The lower hinge of a small steel cabinet door needs a pivot that stays with the door and carries its weight.
- Door flange: 1.5 mm steel with a 4.5 mm hole.
- Frame rail below it: 1 mm steel with a 4.5 mm hole in line, and 23 mm of free depth underneath.
- The gap between flange and rail must stay 2 mm.
- The door weighs about 1 kg. With a hand bearing down 50 N on its open edge, the pivot takes 60 N downward and 37 N sideways.
- For removal the door leans out 8° and lifts 5 mm; the pivot must then be free of the rail.
- Door and pivot are powder coated together, 60 to 120 microns thick. The frame gets the same coat.
- 3,000 a year.

One turned pin does it, in S235, which welds well to the door. Its collar, 7 mm in diameter and 2 mm long, sits between flange and rail. It sets the gap and carries the weight: 60 N on about 23 mm² of rail is under 3 MPa.

Above the collar a 4.2 mm spigot stands 3 mm high. It passes through the 1.5 mm flange and leaves 1.5 mm inside for the weld. Below it the journal, also 4.2 mm, is 4 mm long: 1 mm in the rail and 3 mm beyond, so it is free after a 5 mm lift. A 0.5 mm chamfer leads it back into the hole. In shear, 37 N over 13.9 mm² is only 2.7 MPa.

The journal is masked for coating, and the rail's hole must be plugged when the frame is coated. Powder could add 0.24 mm to the journal's diameter and take 0.24 mm from the hole's, and there is only 0.3 mm between them. Leaning 8° in 1 mm of rail, even the bare journal needs a 4.38 mm hole; a coated one could be down to 4.26 mm. All diameters share one axis, so it comes off the bar in one chucking.

The model, in FreeCAD:

```python
"""Fixed pin."""

import FreeCAD as App
import Part
from FreeCAD import Vector

SHEET, DOOR_T = 1, 1.5  # thickness of the frame rail and of the door flange
GAP = 2
PIN_D = 4.2
PIN_HEAD = 7
PIN_TIP = 3

bottom = -(PIN_TIP + SHEET)
top = GAP + 2 * DOOR_T

head = Part.makeCylinder(PIN_HEAD / 2, GAP)
shank = Part.makeCylinder(PIN_D / 2, top - bottom, Vector(0, 0, bottom))
pin = head.fuse(shank).removeSplitter()

rim = [e for e in pin.Edges if abs(e.CenterOfMass.z - bottom) < 1e-4]
pin = pin.makeChamfer(0.5, rim)

result = pin
Part.show(result)
```
